On the robot's black control panel, the lamp switch needs a surround that sets it apart from its neighbours. Take the switch's axis as datum. The switch has an M12 thread, usable for 12 mm under a 20 mm round head, and a 3 mm lock nut behind the panel. The panel is 4.76 mm thick, with four M3 threads at the corners of a 22 mm square; the screws are M3 by 6. The stop button's flange, 28 mm across, stands at (−1, 31), and a cable plug's, 20 mm across, at (2, −26). The surround carries only the push of a finger. It gets wet and is wiped down, and the panel must keep splashes from the electronics below it (IP54). We make five a year.

The neighbours leave 17 mm above the switch and 16 mm below it, so I make the surround 30 mm square with 4 mm corners. It clears the stop button by 2 mm and the cable plug by 1 mm.

Thickness is set by the fasteners. With 1.52 mm sheet, the switch clamps 1.52 + 4.76 + 3 = 9.3 mm, within its 12 mm of thread. The M3 by 6 screws enter the panel by 4.5 mm and do not come out behind.

It is laser cut from 6061-T6 and left bare, to stand out against the black panel. The laser leaves sharp edges, and a hand wipes over the upper rim, so I chamfer that rim by 0.3 mm; the holes' edges lie under the heads of switch and screws. The centre hole is 12.3 mm, so the switch's head rests on the plate. The four corner holes are 3.4 mm and leave 2.3 mm of metal to the edge, 2 mm at the chamfered top.

Laid dry, the surround would let water creep under the plate and down the M12 and M3 threads to the electronics. So I bed the surround and the switch's head in a thin film of neutral-cure silicone, and put the four screws in with medium threadlocker, which seals their threads. Whoever changes the switch must bed it afresh.

The part in CadQuery (millimetres):

```python
"""Switch bezel."""

import cadquery as cq

CLEAR = {3: 3.4, 4: 4.5, 5: 5.5, 6: 6.6, 8: 9}
BEZEL_W, BEZEL_T = 30, 1.52
EDGE_BREAK = 0.3  # on cut edges that a hand meets


def make_switch_bezel():  # bedded on the panel in neutral-cure silicone
    return (
        cq.Workplane("XY")
        .rect(BEZEL_W, BEZEL_W)
        .extrude(BEZEL_T)
        .edges("|Z")
        .fillet(4)
        .faces(">Z")
        .edges()
        .chamfer(EDGE_BREAK)  # the rim only: heads cover the holes' edges
        .cut(cq.Workplane("XY").circle(12.3 / 2).extrude(BEZEL_T))
        .cut(
            cq.Workplane("XY")
            .rarray(22, 22, 2, 2)
            .circle(CLEAR[3] / 2)
            .extrude(BEZEL_T)
        )
    )


result = make_switch_bezel()
```
